An M16 screw holds a swinging console's aluminium link up against a fixed steel plate, and must stay tight while the joint turns. This part takes the screw's 30 kN of clamping, so that the plate isn't squeezed. Counted up from the link's top face, it passes a 4 mm plastic disc with a 22.5 mm hole, the 8 mm plate with a 22.2 mm hole, and a bronze thrust washer of 22 x 38 x 1.5 mm, on which it must bear from above. Powder coat may add 0.15 mm to each face of the plate. The screw's washers are 25.4 mm across, and everything is put in through a 40 mm opening. 100 a year.

The screw clamps the sleeve to the link, and the console then hangs on the sleeve's flange. The length below the flange decides whether the joint turns. Disc, plate and washer add up to 13.5 mm, and paint adds at most 0.3 mm, so 13.9 mm would do for a plate of exactly 8 mm. Rolled 8 mm plate may be 0.3 mm over, though. The stack is then 14.1 mm, a 13.9 mm sleeve stops 0.2 mm short of the link, and the screw squeezes the joint. So the length below the flange is 14.2 mm, which leaves at least 0.1 mm of play with disc and washer at their nominal thickness. With a painted plate of exactly 8 mm the play is 0.4 mm, and the console's overhang takes it up by a slight tilt.

It is turned from C45 bar in one chucking, which keeps the flange square to the bore. The body is 21.9 mm, free in the plate's 22.2 mm hole, and the bore is 16.5 mm for the screw. The plate's hole must be plugged for painting, as 0.15 mm of coat on its wall would bring it down to 21.9 mm. The ring between them has 163 mm², so 30 kN gives 184 N/mm². C45 takes that; the aluminium under its end has less to spare.

The flange is 38 mm across, to back the bronze washer over its full width, and still drops through the 40 mm opening. At 6 mm thick it doesn't dish when the swinging console loads one side.

The part in FreeCAD (millimetres):

```python
"""Pivot sleeve."""

import FreeCAD as App
import Part
from FreeCAD import Vector

CLEARANCE = {3: 3.4, 4: 4.5, 5: 5.5, 6: 6.6, 8: 9, 10: 11, 16: 16.5}  # ISO 273, medium; but M16's is closer than the standard's fine hole of 17

ARM_PLATE_T = 8
FRICTION_T = 4
PIVOT_SLEEVE = (22, 6)
THRUST_WASHER = (22, 38, 1.5)
PIVOT_PLAY = 0.7  # room for the knuckle's powder coat, and for plate that is 0.3 over; the console's overhang presses disc and washer on the knuckle
SLEEVE_L = FRICTION_T + ARM_PLATE_T + THRUST_WASHER[2] + PIVOT_PLAY

d, top, flange = PIVOT_SLEEVE[0] - 0.1, SLEEVE_L + PIVOT_SLEEVE[1], THRUST_WASHER[1]
sleeve = Part.makeCylinder(d / 2, SLEEVE_L)
sleeve = sleeve.fuse(Part.makeCylinder(flange / 2, top - SLEEVE_L, Vector(0, 0, SLEEVE_L)))
sleeve = sleeve.cut(Part.makeCylinder(CLEARANCE[16] / 2, top + 2, Vector(0, 0, -1))).removeSplitter()

result = sleeve
Part.show(result)
```
